Wires rise through the hollow pivot of a small robot's turning deck. The moving parts round them need a cover that turns with the deck. Sizes in mm from the pivot axis, x forward, y left, z from the cover's seats.
- Seats: three deck bosses at radius 29.4, at 56, -42 and -124 degrees, for 2.2 countersunk screws with 4.2 heads.
- A fixed pipe, 13.8 outside, comes up to z = 2.5. A fixed disc of radius 26.8 lies below, its top at z = -1.
- The slew gearbox stands beside it, its underside at z = 2, with corners at (-32, 5), (-15, 5), (-11.5, 9) and (-11.5, 32). A 12.2 hole for its pinion at (-21.2, 25) must stay open, and so must a 4.8 mm post at (-6.5, 30).
- Loads: only fingers and wires. No screw head may catch a wire.
- 50,000 a year.

A plate of 32.5 mm radius reaches just past the three screws. The gearbox and its pinion need the left rear side, so the plate is cut away there. A second, smaller cut leaves two sectors: the larger holds two screws, the other one.

The plate is 1.5 mm thick, enough for finger loads and for a countersink 0.9 mm deep, so the heads lie flush and no wire catches. In the middle a hub rises to 4 mm. It is hollow up to 2.5 mm, level with the end of the pipe, and its roof has a 14.4 mm hole. That is 0.3 mm wider all round than the pipe, which stands still while the cover turns. The hub's outer top edge is rounded by 0.8 mm, where the wires bend over it. The upper edge of the 14.4 mm hole is rounded by 0.8 mm too: the wires bend over it first, and could chafe on a sharp edge as the deck turns. The 1.5 mm roof has room for that, with 0.7 mm of straight wall left below the rounding.

ABS moulds flat with a good surface, and everything draws along one axis, so the mould needs no slide. A low rib, a small socket and a pip stand on the plate.

The part in build123d (millimetres):

```python
"""Pivot cover."""

import math
from functools import cache
from build123d import *

THIN = 1.6  # default thickness in rib(); the rib here is 1.2
DRAFT = 0.6  # degrees
PLAY = 0.3  # between moulded pieces that slide
LEAD_IN = 0.4
FLUSH_SCREW = (2.2, 6.5, 4.2)  # countersunk, 90 degrees
SMALL_CLEAR = 2.4
SPIGOT_D = 13.8
PLATE_R = 32.5
PLATE_T = 1.5
PLATE_HUB_R = 12.2
PLATE_HUB_H = 2.5
PLATE_CUTS = [[(19.5, 37), (5, 16.5), (-5, 16.5), (-36, -24), (-50, 0), (-30, 50)], [(8.3, -11.5), (-11, -39), (26.5, -39)]]  # they leave two sectors
PLATE_RIB, PLATE_SOCKET, PLATE_PIP = [(-24, -12), (-11.5, 4)], (24, -10), (20.3, 21.5)
PLATE_SCREW_R = 29.4
PLATE_SCREWS = [(PLATE_SCREW_R * math.cos(math.radians(a)), PLATE_SCREW_R * math.sin(math.radians(a))) for a in (56, -42, -124)]
FLOOR = 59.5
ROOT = FLOOR - 1.7  # default start in rib(), inside the deck's floor; the rib here starts at 1, inside the plate


def bearing(a, b):
    return math.degrees(math.atan2(b[1] - a[1], b[0] - a[0]))


def lean(height):
    return abs(height) * math.tan(math.radians(DRAFT))


def level(z):
    return Plane.XY.offset(z)


def oblong(x0, x1, y0, y1):
    with BuildSketch(mode=Mode.PRIVATE) as shape:
        with Locations(((x0 + x1) / 2, (y0 + y1) / 2)):
            Rectangle(abs(x1 - x0), abs(y1 - y0))
    return shape.sketch


def outline(*corners):
    with BuildSketch(mode=Mode.PRIVATE) as shape:
        Polygon(*corners, align=None)
    face = shape.face()
    return Sketch([face if face.normal_at().Z > 0 else -face])


def drafted(sketch, plane, height, angle=DRAFT):
    """The sketch extruded from the plane, narrowing as it goes."""
    with BuildPart(mode=Mode.PRIVATE) as solid:
        extrude(sketch.moved(plane.location), abs(height), dir=plane.z_dir * math.copysign(1, height))
        walls = [f for f in solid.faces() if abs(f.normal_at().dot(plane.z_dir)) < 0.1]
        draft(walls, plane, math.copysign(angle, height) if angle > 0 else -math.copysign(angle, height))
    return solid.part


def post(at, d, start, end, plane=Plane.XY):
    """A round post, or the pin of a hole, of diameter d at start; it narrows toward end."""
    root = Plane(plane.from_local_coords((*at, start)), z_dir=plane.z_dir * math.copysign(1, end - start))
    return Solid.make_cone(d / 2, d / 2 - lean(end - start), abs(end - start), root)


def rod(at, d, start, end, plane=Plane.XY):
    return Solid.make_cylinder(d / 2, abs(end - start), Plane(plane.from_local_coords((*at, min(start, end))), z_dir=plane.z_dir))


def funnel(at, d, mouth, toward, plane=Plane.XY, size=LEAD_IN):
    """The lead-in of a hole of diameter d."""
    return Solid.make_cone(d / 2 + size, d / 2 - 0.1, size + 0.1, Plane(plane.from_local_coords((*at, mouth)), z_dir=plane.z_dir * math.copysign(1, toward - mouth)))


def rib(a, b, top, thick=THIN, root=ROOT, datum=FLOOR):
    """A drafted rib from a to b. top: its height, or the corners (along, height) of its upper edge."""
    length = math.dist(a, b)
    edge = top if isinstance(top, list) else [(0, top)]
    with BuildPart(mode=Mode.PRIVATE) as blade:
        add(drafted(oblong(0, length, -thick / 2, thick / 2), level(root), datum - root + max(h for _, h in edge)))
        if len(edge) > 1:
            corners = [(-1, root - 1), (-1, datum + edge[0][1]), *((s, datum + h) for s, h in edge), (length + 1, datum + edge[-1][1]), (length + 1, root - 1)]
            extrude(Plane.XZ * outline(*corners), thick, both=True, mode=Mode.INTERSECT)
    return blade.part.moved(Location((*a, 0), bearing(a, b)))


def turned(*corners):
    """Revolves the section (radius, z) about z in the part being built."""
    revolve(Plane.XZ * outline(*corners), Axis.Z)


@cache
def make_pivot_cover():
    with BuildPart() as cover:
        with BuildSketch():
            Circle(PLATE_R)
            add([outline(*corners) for corners in PLATE_CUTS], mode=Mode.SUBTRACT)
        extrude(amount=PLATE_T)
        turned((0, PLATE_T), (PLATE_HUB_R, PLATE_T), (PLATE_HUB_R, PLATE_T + PLATE_HUB_H), (0, PLATE_T + PLATE_HUB_H))
        add([rod((0, 0), 2 * (PLATE_HUB_R - PLATE_T), 0, PLATE_HUB_H), rod((0, 0), SPIGOT_D + 2 * PLAY, 0, 5)], mode=Mode.SUBTRACT)
        fillet(cover.edges().group_by(Axis.Z)[-1], 0.8)  # the hole's edge and the hub's: the wires bend over both
        add(rib(*PLATE_RIB, 0.6, 1.2, 1, PLATE_T))
        add([post(PLATE_SOCKET, 3.9, 1, PLATE_T + 4), post(PLATE_PIP, 3.2, 1, PLATE_T + 1.5)])
        add([rod(PLATE_SOCKET, 1.5, PLATE_T + 0.5, 6), *(rod(at, SMALL_CLEAR, 0, PLATE_T) for at in PLATE_SCREWS)], mode=Mode.SUBTRACT)
        add([funnel(at, SMALL_CLEAR, PLATE_T, 0, size=(FLUSH_SCREW[2] - SMALL_CLEAR) / 2) for at in PLATE_SCREWS], mode=Mode.SUBTRACT)
    return cover.part


result = make_pivot_cover()
```
